A wheelchair rider's foot rests on this folding tread, and in a transfer the whole 136 kg may stand on one of them. Taking the hinge axis as datum, x forward and z up, it lies on a steel tube 25.4 mm wide whose top is at z −17 and which runs forward to x 200; M5 threads wait in the tube at x 70 and 180. Two 4 mm hinge ears flank the tube, 33.4 mm over their outsides, and pass forward below the tread's rear edge. The 25 mm wide leg tube stands just behind that edge. Left and right treads are centred 166 mm apart. Shoes, rain and kerbs wear it; 1,200 are needed a year.

With the tube carrying the load lengthwise as far as x 200, the tread over it only has to spread a foot's load sideways. I die-cast it in A380 as a shallow tray, 230 × 150 mm and 26 mm deep, with 3 mm walls. The width leaves 16 mm between the two treads.

A 100 mm wide shoe overhangs the tube by 37 mm on each side, so about 500 N acts 19 mm from the tube's edge. Over the 180 mm of deck that lies on the tube, that gives 500 × 19 / (180 × 3² / 6) = 35 MPa, before the skirt helps.

The front 50 mm, from x 200 to 250, has no tube under it, and there a plain 3 mm deck is too weak. With all 1,334 N on the ball of the foot, 25 mm ahead of the tube, a shoe's width of plain deck would see 1,334 × 25 / (100 × 3² / 6) = 222 MPa, above A380's yield of about 160 MPa; the skirt is joined to the tube only through this same deck, so I don't count on it. So the deck has two ribs underneath, on average 3 mm thick and 18 mm deep, centred 16 mm to each side of the middle and running from x 60 into the front skirt. They clear the tube by 1.6 mm and begin ahead of the ears. Deck and ribs together have a second moment of area of about 11,000 mm⁴, with the ribs' lower edge 16.9 mm from the neutral axis, which brings the stress down to 1,334 × 25 × 16.9 / 11,000 = 51 MPa. Outside each rib, 32 mm of shoe bends the front deck sideways to 430 × 16 / (50 × 3² / 6) = 92 MPa, also below yield. A cross web 4 mm ahead of the tube's end ties the ribs together, so that they don't roll outward where the deck hands their load to the tube.

The skirt stiffens the rim and hides the tube. A notch in its rear, 35 to 38 mm wide, clears the ears and the leg tube. Six low ribs along the top give grip. Drafted walls, a 7 mm top edge and rounded corners let the casting leave a simple two-part die. Two holes take the M5 screws, and powder coat protects the surface.

The model, in build123d:

```python
"""Footplate."""

import math
from build123d import *

def polar(origin, radius, angle):
    return (origin[0] + radius * math.cos(math.radians(angle)), origin[1] + radius * math.sin(math.radians(angle)))


def heading(start, end):
    return math.degrees(math.atan2(end[1] - start[1], end[0] - start[0]))


FOOTPLATE = (230, 150, 26)
FOOT_START = 20
FOOT_WALL = 3
FOOT_SCREWS = (70, 180)


def lap_runs(circles):
    """The straights of a band that runs anticlockwise round circles (x, y, r); it passes behind those of negative radius."""
    runs = []
    for a, b in zip(circles, circles[1:] + circles[:1]):
        normal = heading(a, b) - math.degrees(math.acos((a[2] - b[2]) / math.dist(a[:2], b[:2])))
        runs.append((polar(a, a[2], normal), polar(b, b[2], normal)))
    return runs


def lap_edges(circles):
    runs, edges = lap_runs(list(circles)), []
    for (start, end), (after, _) in zip(runs, runs[1:] + runs[:1]):
        edges.append(Edge.make_line(start, end))
        if math.dist(end, after) > 1e-6:
            edges.append(Edge.make_tangent_arc(end, Vector(end) - Vector(start), after))
    return edges


def lap(*circles):
    return Face(Wire(lap_edges(circles)))


def outline(*corners):
    """A polygon; a corner (x, y, r) is rounded."""
    ends = []
    for before, corner, after in zip(corners[-1:] + corners[:-1], corners, corners[1:] + corners[:1]):
        turn = (heading(corner, after) - heading(before, corner) + 180) % 360 - 180
        setback = corner[2] * math.tan(math.radians(abs(turn) / 2)) if len(corner) > 2 else 0
        ends.append((polar(corner, setback, heading(corner, before)), polar(corner, setback, heading(corner, after)), heading(before, corner)))
    edges = []
    for (enter, leave, way), (following, _, _) in zip(ends, ends[1:] + ends[:1]):
        if math.dist(enter, leave) > 1e-6:
            edges.append(Edge.make_tangent_arc(enter, polar((0, 0), 1, way), leave))
        edges.append(Edge.make_line(leave, following))
    face = Face(Wire(edges))
    return face if face.normal_at().Z > 0 else -face


def rectangle(x0, x1, y0, y1, r=0):
    return outline((x0, y0, r), (x1, y0, r), (x1, y1, r), (x0, y1, r))


def slab(face, z0, z1, plane=Plane.XY):
    """The face drawn on a plane and extruded from z0 to z1 along its normal."""
    return Solid.extrude(plane.offset(z0) * face, plane.z_dir * (z1 - z0))


def peg(centre, z0, d0, z1, d1):
    """An upright cone: a boss or a cored hole with its draft."""
    return Solid.make_cone(d0 / 2, d1 / 2, z1 - z0, Plane(origin=(*centre, z0), x_dir=(1, 2, 0), z_dir=(0, 0, 1)))


def pillow(x0, x1, width, height, corner, edge, draft=3):
    """A drafted block on z = 0 with rounded corners and a rounded top edge."""
    block = Solid.extrude_taper(rectangle(x0, x1, -width / 2, width / 2, corner), (0, 0, height), draft)
    return block.fillet(edge, block.faces().sort_by(Axis.Z)[-1].edges())


def less(solid, tools):
    for tool in tools:
        solid = solid.cut(tool)
    return solid


def moulded(skin, room, keep, bosses=(), wells=(), windows=()):
    """A shell that is pulled along +Z: skin less room, trimmed to keep. Bosses stand in the room, wells are sunk from outside, windows go through."""
    with BuildPart() as piece:
        add(skin & keep)
        add(less(room, bosses), mode=Mode.SUBTRACT)
        for cut in (*wells, *windows):
            add(cut, mode=Mode.SUBTRACT)
    return piece.part


def above(z):
    return slab(rectangle(-2000, 2000, -2000, 2000), z, 2000)


def footplate_form():
    """x runs forward from the hinge; z = 0 is the lower edge of its skirt."""
    length, width, depth = FOOTPLATE

    def tray(wall):
        return Pos(0, 0, -2) * pillow(FOOT_START + wall, FOOT_START + length - wall, width - 2 * wall, depth + 2 - wall, 24 - wall, 7 - wall)
    def beam(start, end, low):
        """Hangs from the deck down to the height low, and tapers for the die."""
        return Pos(0, 0, depth - 2) * Rot(180, 0, 0) * Solid.extrude_taper(lap((*start, 1.75), (*end, 1.75)), (0, 0, depth - 2 - low), 1.5)
    # One on each side of the tube carries the deck beyond the tube's end; a web ties them just ahead of it
    beams = [beam((62, -16), (248, -16), 5), beam((62, 16), (248, 16), 5), beam((206, -15), (206, 15), 8)]
    ribs = [Pos(0, y, depth - 0.5) * Solid.extrude_taper(lap((FOOT_START + 24, 0, 3), (FOOT_START + length - 24, 0, 3)), (0, 0, 1.7), 30) for y in (-54, -36, -18, 18, 36, 54)]
    notch = slab(outline((-19, -1), (19, -1), (17.5, depth - FOOT_WALL), (-17.5, depth - FOOT_WALL)), 0, FOOT_START + 14, Plane.YZ)
    return dict(skin=tray(0).fuse(*ribs).clean(), room=tray(FOOT_WALL), keep=above(0), bosses=beams, windows=[notch] + [peg((x, 0), depth - FOOT_WALL - 1, 5.9, depth + 1, 5.5) for x in FOOT_SCREWS])


result = moulded(**footplate_form())
```
